- Passes heat from a row of four power packages to the aluminium wall that they are screwed against.
- Datum: the line through the four package holes, and the middle of the row.
- Packages: insulated TO-220, 10.2 wide, at a pitch of 12.5. Each reaches 3.2 to one side of the hole line and 12.7 to the other. M3 screws pass through.
- Allow 2 W a package, with no more than 5 K across this part.
- The wall slides past the packages when the cover goes on, and again at each service. The part must stay on the packages.
- Wall temperature up to 85 °C, dry.
- 1,200 a year.

The packages are insulated already, so this piece only has to fill the small gaps to the wall. Filled polyester sheet (PET) with 0.9 W/m K is tough enough for a wall to slide over, which a soft gap filler or paste is not.

At 0.3 thick, each package has 0.0003 / (0.9 x 0.000154) = 2.2 K/W. With 2 W that is 4.3 K, inside the limit.

One strip of 47.6 x 16.6 serves all four packages, so there is one piece to place per row. It overlaps the packages by 0.2 at the tab end and 0.5 at the lead end. Four 3.2 holes at the 12.5 pitch pass the screws and line it up. The corners are rounded to 1 so that they don't lift.

The sheet is sticky on one side and stays with the packages. A steel-rule die cuts outline and holes together.

The model, in CadQuery:

```python
"""Thermal pad."""

import cadquery as cq

SIDE_SCREW_PITCH = 12.5
SIDE_HOLE_D = 3.2
PAD_T, PAD_SIZE = 0.3, (47.6, 16.6)
PACK_HOLE_AT = 3.2


pad = (
    cq.Workplane("XY")
    .box(*PAD_SIZE, PAD_T, centered=(True, False, False))
    .edges("|Z")
    .fillet(1)
    .translate((0, -PACK_HOLE_AT - 0.2, 0))
)

bar_holes = (
    cq.Workplane("XY")
    .rarray(SIDE_SCREW_PITCH, 1, 4, 1)
    .circle(SIDE_HOLE_D / 2)
    .extrude(PAD_T)
)

result = pad.cut(bar_holes)
```
